The undriven left half of a robot's lower arm. Datum: shoulder axis; elbow axis at z = 345; arm's middle plane y = 0; the part lies toward −y.
- Right half, at y = 0: M6 threads at (x, z) = (29, 118), (63, 118), (24, 213), (58, 213); 5 mm dowels at (46, 110), (41, 216), placed to ±0.04
- Both joints: bearing 70 × 90 × 10 from y = −76 to −86, lip seal 85 × 4 inboard; the reducers opposite set the true axes; up to 1.5 kN each
- Joint drums turn up to y = −69
- Motor, 60 square, at (39, 169), reaching y = −33; plugs reached from outside
- A 19 mm cable bundle climbs outside; its tie needs M4 at (7, 86), (57, 86), y = −84
- Cover, y = −95: M4 at (53, 338), (−28, 299), (84, 161), (−6, 161), (−35, 47), (58, 0)
- Coolant-proof; 400 a year

Fifteen hundred newtons on a 90 × 10 seat is 1.7 MPa, so form and stiffness matter here, not strength. A356, sand-cast, gives the tray, the hollow web and the bosses in one piece. The outside has 1.1° of draft. The inside needs a sand core, as two cover bosses overhang the hollow by 7.8 mm. The hollow is 67 mm deep, and straight walls would hold the core in its box. They therefore have the same 1.1°, and open by 1.3 mm a side toward the tray. The other inner walls are at most 16 mm deep. They are drawn straight, and the core box gives them the same draft, which adds at most 0.3 mm of metal.

The cheek is a tray with an 8 mm floor and a 6 mm rim. The cables climb in it under the cover. Half of the web grows from its inner side, hollow for the motor, with a window through the floor for the plugs. A 12 mm flange takes the four M6.

Two castings cannot place two bearings exactly on the reducers' axes. The seats are therefore bored to 90.12, so that each bearing can shift by 0.06 to its place, and it is bonded there.

The dowels have the same trouble: two round holes 106 mm apart would not take ±0.04. The lower hole is round, and the upper is a slot 1 mm longer than wide that points at the lower one.

A slot 5 mm wide would hold the cheek too tightly sideways. Dowels that are 0.04 off to opposite sides would tilt it, and the elbow seat, 129 mm above the upper dowel, would then lie 0.04 + 0.08 × 129 / 106 = 0.14 mm off, where the bearing can shift by only 0.06. The slot is therefore 5.2 mm wide, which leaves the upper dowel 0.1 to each side for those 0.08. The four M6 are tightened only when both bearings are in, so that these turn the cheek true. What is left is the lower dowel's 0.04 each way, 0.057 at most, which the seats take.

CAD program (FreeCAD, mm):

```python
"""Support cheek."""

import math
import FreeCAD as App
import Part
from FreeCAD import Vector


def corners(u, v, centre=(0, 0)):
    return [(centre[0] + a * u, centre[1] + b * v) for a, b in ((-1, -1), (1, -1), (1, 1), (-1, 1))]


def span(belt, pitch, first, second):
    """The centre distance at which a belt of this length is taut on two pulleys."""
    straight = belt - pitch * (first + second) / 2
    step = pitch * (first - second) / math.pi
    return (straight + math.sqrt(straight ** 2 - 2 * step ** 2)) / 4


ARM = 345
PITCH = {4: 0.7}  # ISO 261 coarse
TAP_DRILL = {4: 3.3}
CLEAR = {6: 6.6}  # ISO 273 medium
DRILL_POINT = 118
DRAFT = 1.1
SPAN = {"J3": span(515, 5, 32, 30)}  # length, pitch, teeth of the motor pulley and the driven pulley
SEALS = {"Cheek": (75, 85, 4)}
ARM_LINE = ((0, 0, 64), (-268, 139, 360), (-131, 226, 223), (0, ARM, 53), (-131, 226, -117), (-164, 139, -150))  # circles that the outline runs round
WEB_LINE = ((0, 170, 29), (39, 125, 28), (54, 125, 28), (82, 171, 30), (53, 201, 30), (32, 201, 30))
CHEEK_IN, CHEEK_OUT, WEB_BLEND, CHEEK_EDGE = 71, 95, 20, 5
CHEEK_FLOOR, CHEEK_WALL, POCKET_R = 79, 6, 7
ARM_POINTS = [(53, 338), (-28, 299), (84, 161), (-6, 161), (-35, 47), (58, 0)]
ARM_BOSS = 13
WEB_ROOM = ((14, 158, 20), (39, 124, 20), (54, 124, 20), (64, 146, 20), (64, 190, 20), (53, 201, 22), (32, 201, 22), (14, 186, 20))
WEB_POINTS, WEB_DOWELS, WEB_FLANGE = [(29, 118), (63, 118), (24, 213), (58, 213)], [(46, 110), (41, 216)], 12
J3_MOTOR_X = 39
J3_MOTOR_Z = ARM - math.sqrt(SPAN["J3"] ** 2 - J3_MOTOR_X ** 2)
MOTOR_WINDOW = (68, 70, 7)
ARM_HUB = 60
WEB_PIN = (5, 7)  # diameter, depth
DOWEL_SLOT = 1  # the cheek's second dowel lies in a slot, so much longer than wide, that points at the first
DOWEL_PLAY = 0.2  # the slot is so much wider than the dowel, and the bearings turn the cheek true
CHEEK_BOSS = (100, 86)  # diameter, y of its face
CHEEK_PLAY = 0.12  # each support bearing finds the reducer's axis in its seat, and the retaining compound sets it there
CHEEK_STEPS = ((90 + CHEEK_PLAY, 10), (SEALS["Cheek"][1], 15))  # diameter and depth from the mouth inward
SEAT_LEAD = 0.5
BRIDGE_HOLES = 50
BRIDGE_Y = 84
BRIDGE_X, BRIDGE_Z = 32, 86
BRIDGE_POINTS = [(BRIDGE_X + way * BRIDGE_HOLES / 2, BRIDGE_Z) for way in (-1, 1)]


def outline(circles, y, inset=0.0):
    """The wire at y that runs anticlockwise round circles (x, z, radius); a negative radius is a hollow."""
    circles = [(Vector(x, y, z), r - inset) for x, z, r in circles]
    following = circles[1:] + circles[:1]
    ways = []
    for (a, ra), (b, rb) in zip(circles, following):
        ways.append(math.atan2(b.z - a.z, b.x - a.x) + math.asin((ra - rb) / (b - a).Length))

    def touch(circle, way):
        centre, r = circle
        return centre + Vector(r * math.sin(way), 0, -r * math.cos(way))

    edges = []
    for first, second, way, leaving in zip(circles, following, ways, ways[1:] + ways[:1]):
        turn = (leaving - way) % (2 * math.pi)
        if second[1] < 0:
            turn -= 2 * math.pi
        end = touch(second, way)
        edges.append(Part.LineSegment(touch(first, way), end).toShape())
        edges.append(Part.Arc(end, touch(second, way + turn / 2), touch(second, leaving)).toShape())
    return Part.Wire(edges)


def slab(circles, y0, y1, inset=0.0):
    """Extrudes an outline from y0 to y1."""
    return Part.Face(outline(circles, y0, inset)).extrude(Vector(0, y1 - y0, 0))


def drafted(circles, y0, y1, inset=0.0):
    """An outline at y0 that narrows toward y1 by the draft."""
    narrowing = abs(y1 - y0) * math.tan(math.radians(DRAFT))
    return Part.makeLoft([outline(circles, y0, inset), outline(circles, y1, inset + narrowing)], True, True)


def post(d, x, z, y0, y1):
    """A round boss or bore from y0 up to y1."""
    return Part.makeCylinder(d / 2, y1 - y0, Vector(x, y0, z), Vector(0, 1, 0))


def spun(points, way, x, y, z):
    """The solid that a half section of (radius, height) sweeps about y; way is the direction out of the metal."""
    section = [Vector(x + r, y + way * h, z) for r, h in points]
    return Part.Face(Part.makePolygon(section + section[:1])).revolve(Vector(x, y, z), Vector(0, 1, 0), 360)


def blind_hole(d, depth, core, deep, way, x, y, z):
    """A tapped or reamed hole, with the drill's deeper core and point below it."""
    tip = deep + core / 2 / math.tan(math.radians(DRILL_POINT / 2))
    points = [(0, 0), (d / 2, 0), (d / 2, -depth), (core / 2, -depth), (core / 2, -deep), (0, -tip)]
    return spun(points, way, x, y, z)


def tapped(d, depth, x, y, z):
    return blind_hole(d, depth, TAP_DRILL[d], depth + 3 * PITCH[d], -1, x, y, z)


def seat(z):
    """A stepped seat, each step with its lead-in."""
    points, h = [(0, 0)], 0
    for d, depth in CHEEK_STEPS:
        points += [(d / 2 + SEAT_LEAD, h), (d / 2, h - SEAT_LEAD), (d / 2, -depth)]
        h = -depth
    return spun(points + [(0, h)], -1, 0, -CHEEK_BOSS[1], z)


def is_sharp(shape, edge):
    """Whether the two faces at an edge meet at an angle."""
    middle = edge.valueAt(sum(edge.ParameterRange) / 2)
    normals = [face.normalAt(*face.Surface.parameter(middle)) for face in shape.ancestorsOfType(edge, Part.Face)]
    return 1 < abs(middle.y) < CHEEK_OUT - 1 and normals[0].dot(normals[-1]) < 0.98


def arm_skin():
    """One cheek with its half of the web, drafted toward the middle."""
    plate = Part.makeBox(300, CHEEK_OUT - CHEEK_IN, 550, Vector(-150, -CHEEK_OUT, -110))
    skin = plate.fuse(drafted(WEB_LINE, -CHEEK_IN, 0)).removeSplitter()
    floor = [face for face in skin.Faces if len(face.Wires) == 2][0]
    root = [wire for wire in floor.Wires if not wire.isSame(floor.OuterWire)][0]
    skin = skin.makeFillet(WEB_BLEND, root.Edges)
    skin = skin.common(drafted(ARM_LINE, -CHEEK_OUT, 0))
    return skin.makeFillet(CHEEK_EDGE, [edge for edge in skin.Edges if is_sharp(skin, edge)])


def cheek_pocket():
    """The tray under an arm cover, with the corners that a cutter leaves."""
    y = -CHEEK_FLOOR
    face = Part.Face(outline(ARM_LINE, y, CHEEK_WALL))
    for d, x, z in [(ARM_BOSS, x, z) for x, z in ARM_POINTS] + [(2 * ARM_HUB, 0, 0)]:
        face = face.cut(Part.Face(Part.Wire(Part.makeCircle(d / 2, Vector(x, y, z), Vector(0, -1, 0)))))
    return face.Faces[0].makeOffset2D(-POCKET_R).makeOffset2D(POCKET_R)


def motor_window():
    wide, high, radius = MOTOR_WINDOW
    return [(x, z, radius) for x, z in corners(wide / 2 - radius, high / 2 - radius, (J3_MOTOR_X, J3_MOTOR_Z))]


def arm_room():
    """The tray and the hollow of the web, as cast."""
    room = cheek_pocket().extrude(Vector(0, CHEEK_FLOOR - CHEEK_OUT, 0))
    for x, z in BRIDGE_POINTS:
        room = room.cut(post(ARM_BOSS, x, z, -BRIDGE_Y, -BRIDGE_Y + 10))
    room = room.cut(post(CHEEK_BOSS[0], 0, ARM, -CHEEK_BOSS[1] - 10, -CHEEK_BOSS[1] + 10))
    for z in (0, ARM):
        room = room.fuse(post(CHEEK_BOSS[0] - 7, 0, z, -CHEEK_OUT, -CHEEK_BOSS[1]))
    room = room.fuse(slab(ARM_LINE, -CHEEK_BOSS[1], -CHEEK_OUT, CHEEK_WALL + ARM_BOSS))
    deep = CHEEK_FLOOR - WEB_FLANGE  # the core's draft opens the hollow toward the tray, and leaves the screw heads their room
    room = room.fuse(drafted(WEB_ROOM, -CHEEK_FLOOR, -WEB_FLANGE, -deep * math.tan(math.radians(DRAFT))))
    room = room.fuse(slab(motor_window(), 0, -CHEEK_FLOOR)).removeSplitter()
    return max(room.Solids, key=lambda solid: solid.Volume)


def dowel_slot():
    (x0, z0), (x1, z1) = WEB_DOWELS
    half = Vector(x1 - x0, 0, z1 - z0).normalize() * (DOWEL_SLOT / 2)
    r = (WEB_PIN[0] + DOWEL_PLAY) / 2
    return slab([(x1 - half.x, z1 - half.z, r), (x1 + half.x, z1 + half.z, r)], 0, -WEB_PIN[1])


def make_support_cheek():
    # it parts from the lower arm in the middle of the web
    cheek = arm_skin().cut(arm_room())
    tools = [seat(z) for z in (0, ARM)]
    tools += [tapped(4, 11, x, -CHEEK_OUT, z) for x, z in ARM_POINTS]
    tools += [post(CLEAR[6], x, z, -WEB_FLANGE, 0) for x, z in WEB_POINTS]
    d, depth = WEB_PIN
    x, z = WEB_DOWELS[0]
    tools.append(blind_hole(d, depth, d - 0.2, depth + 1, 1, x, 0, z))
    tools += [tapped(4, 7, x, -BRIDGE_Y, z) for x, z in BRIDGE_POINTS]
    tools.append(dowel_slot())
    for tool in tools:
        cheek = cheek.cut(tool)
    return cheek.removeSplitter()


result = make_support_cheek()
Part.show(result)
```
